This is the lower of two hub plates, 45 mm apart, of a six-rotor spraying drone. It carries six arms, four legs and the electronics. Datum: hub centre, +y to the rear, arms every 60° from +x.

- Arm clamps: rows 129 and 170 mm out, M3 at −19, 0 and +19 mm across each arm. In a gust one arm's rows pull 2.2 kN up and 2.1 kN down, shared with the upper plate.
- M3 spacers at (±108, ±63); M3 board posts at (±69, ±40) and (0, 85).
- Leg brackets centred at (±107, ±92), M4 at ±13 in x and ±10 in y. Between them and the plate lie two aluminium channels, 254 x 35 mm, one from each left leg to its right one, which take the legs' bending.
- Six bonded walls, 130 x 2 mm and 47.2 mm high, centred 160.5 mm out, midway between arms.
- Grommets for a 3 mm panel: 20 mm at (±30, −138) and (0, 138); 8 mm at (±53, −148), (146, 30) and (−146, −30).
- Spray drift and rinse water. 200 a year; no carbon fibre.

The plate has to tie clamps, legs and walls together in one flat piece and keep its place near wiring. Glass-epoxy laminate (G10 or FR4) is light, does not corrode in spray and insulates. I cut it from 3 mm sheet, the thickness that the grommets grip.

The gust decides the laminate. The plate's half of the 2.2 kN crosses the 34 mm between an arm's two clamps, and even held stiffly at both it bends with 1100 x 34 / 2 = 19 N m. Over some 80 mm of width that is 156 MPa. Phenolic laminate would save about 120 g, but it breaks at about 100 to 150 MPa; glass-epoxy bears over 300 MPa. That is enough even if the outer clamp lets the plate tilt freely: 1100 x 34 = 37 N m then reaches the inner clamp, where some 110 mm of width bears it at about 225 MPa. The upper plate takes the other half of the load, so I ask its designer for the same 3 mm glass-epoxy sheet.

The outline is a hexagon with its corners cut off. Each arm passes out over a flat about 43 mm long, 176 mm from the centre, and the long sides run just outside the walls. The outer corners are rounded to 6 mm.

The walls stand in grooves 2.2 mm wide and 1.2 mm deep. Two such depths and the 45 mm gap make 47.4 mm, so a 47.2 mm wall never holds the plates apart. Each groove runs 1.1 mm past the wall's ends, because the cutter leaves a round end and the wall is square.

M3 screws get 3.4 mm holes and M4 screws 4.5 mm. All holes go straight through, and the grooves are in the top face, so one set-up does everything.

The part in build123d (millimetres):

```python
"""Bottom plate."""

import functools
from build123d import *

CLEAR = {3: 3.4, 4: 4.5}
LEG_X = 107
LEG_Y = 92
BRACKET_HOLES = [(x, y) for x in (-13, 13) for y in (-10, 10)]
ARMS = range(6)
ARM_STEP = 60
PLATE_T = 3  # glass-epoxy laminate, G10 or FR4; phenolic would break in a gust
HUB_R = 176
HUB_CORNER = 23
CLAMP_RADII = (129, 170)
CLAMP_PITCH = 19
SPACERS = [(x, y) for x in (-108, 108) for y in (-63, 63)]
WALL_R = 160.5
WALL_L = 130
GROOVE_W = 2.2
GROOVE_DEPTH = 1.2
GROMMET_HOLE = 20
GROMMETS = [(-30, -138), (30, -138), (0, 138)]
AERIAL_HOLES, WIRE_HOLES = [(-53, -148), (53, -148)], [(146, 30), (-146, -30)]
AERIAL_HOLE_D = 8
DECK_POSTS, TAIL_POST = [(x, y) for x in (-69, 69) for y in (-40, 40)], (0, 85)
POSTS = DECK_POSTS + [TAIL_POST]


def turned_by(point, angle):
    return tuple(Vector(*point).rotate(Axis.Z, angle))[:2]


CLAMP_HOLES = [turned_by((r, y), ARM_STEP * k) for k in ARMS for r in CLAMP_RADII for y in (-CLAMP_PITCH, 0, CLAMP_PITCH)]
WALL_ANGLES = [ARM_STEP * (k + 0.5) for k in ARMS]
LEG_HOLES = [(sx * (LEG_X + x), sy * LEG_Y + y) for sx in (1, -1) for sy in (-1, 1) for x, y in BRACKET_HOLES]


@functools.cache
def hub_plate(groove_z, groove_w):
    """What both plates share: outline, clamp and spacer holes, and the grooves for the walls."""
    with BuildPart() as plate:
        with BuildSketch() as outline:
            Polygon(*[turned_by((HUB_R, y), ARM_STEP * k) for k in ARMS for y in (-HUB_CORNER, HUB_CORNER)], align=None)
            fillet(outline.vertices(), 6)
            with Locations(*CLAMP_HOLES, *SPACERS):
                Circle(CLEAR[3] / 2, mode=Mode.SUBTRACT)
        extrude(amount=PLATE_T)
        with BuildSketch(Plane.XY.offset(groove_z)):
            with PolarLocations(WALL_R, len(ARMS), WALL_ANGLES[0]):
                SlotCenterToCenter(WALL_L, groove_w, rotation=90)
        extrude(amount=GROOVE_DEPTH, mode=Mode.SUBTRACT)
    return plate.part


with BuildPart() as plate:
    add(hub_plate(PLATE_T - GROOVE_DEPTH, GROOVE_W))
    for places, d in ((LEG_HOLES, CLEAR[4]), (POSTS, CLEAR[3]), (GROMMETS, GROMMET_HOLE), (AERIAL_HOLES + WIRE_HOLES, AERIAL_HOLE_D)):
        with Locations(*places):
            Hole(d / 2)

result = plate.part
```
